Recovered welding flux is tipped back into a small hopper. Lumps of slag in it would block the outlet valve, whose bore is 13 mm. A sieve must catch them and come out for cleaning.

- Hopper: 193 mm wide inside. Its front wall slopes 28° from the vertical; at the sieve's level, 106 mm separates that wall from the upright back wall.
- Fastening point: one M6 screw through the sloping wall, 30 mm down the slope from the sieve's level. Its thread must stay with the sieve.
- Load: up to 7 kg of flux on top.
- Flux is abrasive and sometimes warm. No flakes of coating may get into it.
- 20 are needed each year.

Lumps must stop well short of 13 mm, so I choose round 8 mm holes, 11 by 4 at 16 mm pitch. They leave 8 mm bars and have nearly 17 times the outlet's area. Slots 6 mm wide and 50 mm long would be more open, but a slot limits only thickness: a flat shard of slag under 6 mm thick and up to 50 mm long would drop through on edge, and could block the 13 mm bore. Through a round hole only a sliver under 8 mm broad can pass, end on.

Paint would wear off into the flux, so the sieve is bare 304 stainless, 1.5 mm thick, laser cut and bent once. The flat screen is 191 × 105, which leaves about 1 mm all round. A screen of 188 × 103 would go in more easily, but it would leave 2.5 mm at each side and about 3 mm at the back, where thin shards of any breadth slip past on edge. With the sieve centred, only flakes about 1 mm thick still can.

The bend follows the hopper's slope, and a 45 mm tab lies flat on that wall. An 8.75 mm hole in it takes a pressed-in M6 nut. One screw from outside then frees the sieve, and it lifts out.

Seven kilograms at half the screen's depth make 3.6 N m at the bend, or about 50 MPa. Across the first row of holes it is about 40 MPa.

The part in CadQuery (millimetres):

```python
"""Sieve. Holds back slag; its tab lies on the hopper's sloping wall."""

import math
import cadquery as cq

CLINCH_HOLE = 8.75

HOPPER_W = 196
HOPPER_H = 348
HOPPER_TOP = 200
HOPPER_LOW = 60
HOPPER_KNEE = 84
HOPPER_T = 1.5
HOPPER_LEAN = math.degrees(math.atan2(HOPPER_TOP - HOPPER_LOW, HOPPER_H - HOPPER_KNEE))
SIEVE_TAB = 30

lean = math.radians(HOPPER_LEAN)
s, c = math.sin(lean), math.cos(lean)
width = HOPPER_W - 2 * (HOPPER_T + 1)  # 1 mm free at each side
inner = (HOPPER_T * c / (1 - s), -HOPPER_T)

part = (
    cq.Workplane("YZ", origin=(-width / 2, 0, 0))
    .polyline([
        (105, 0),
        (0, 0),
        (45 * s, -45 * c),
        (45 * s + HOPPER_T * c, -45 * c + HOPPER_T * s),
        inner,
        (105, -HOPPER_T),
    ])
    .close()
    .extrude(width)
    .edges(cq.selectors.NearestToPointSelector((0, 0, 0)))
    .fillet(2 * HOPPER_T)
    .edges(cq.selectors.NearestToPointSelector((0, *inner)))
    .fillet(HOPPER_T)
)

holes = (
    cq.Workplane("XY", origin=(0, 60, 0))
    .rarray(16, 16, 11, 4)
    .circle(8 / 2)  # round, so that flat shards can't drop through on edge
    .extrude(-HOPPER_T)
)

tab = cq.Plane(origin=(0, SIEVE_TAB * s, -SIEVE_TAB * c), xDir=(1, 0, 0), normal=(0, -c, -s))
clinch_hole = cq.Workplane(tab).circle(CLINCH_HOLE / 2).extrude(-2 * HOPPER_T)

result = part.cut(holes).cut(clinch_hole)
```
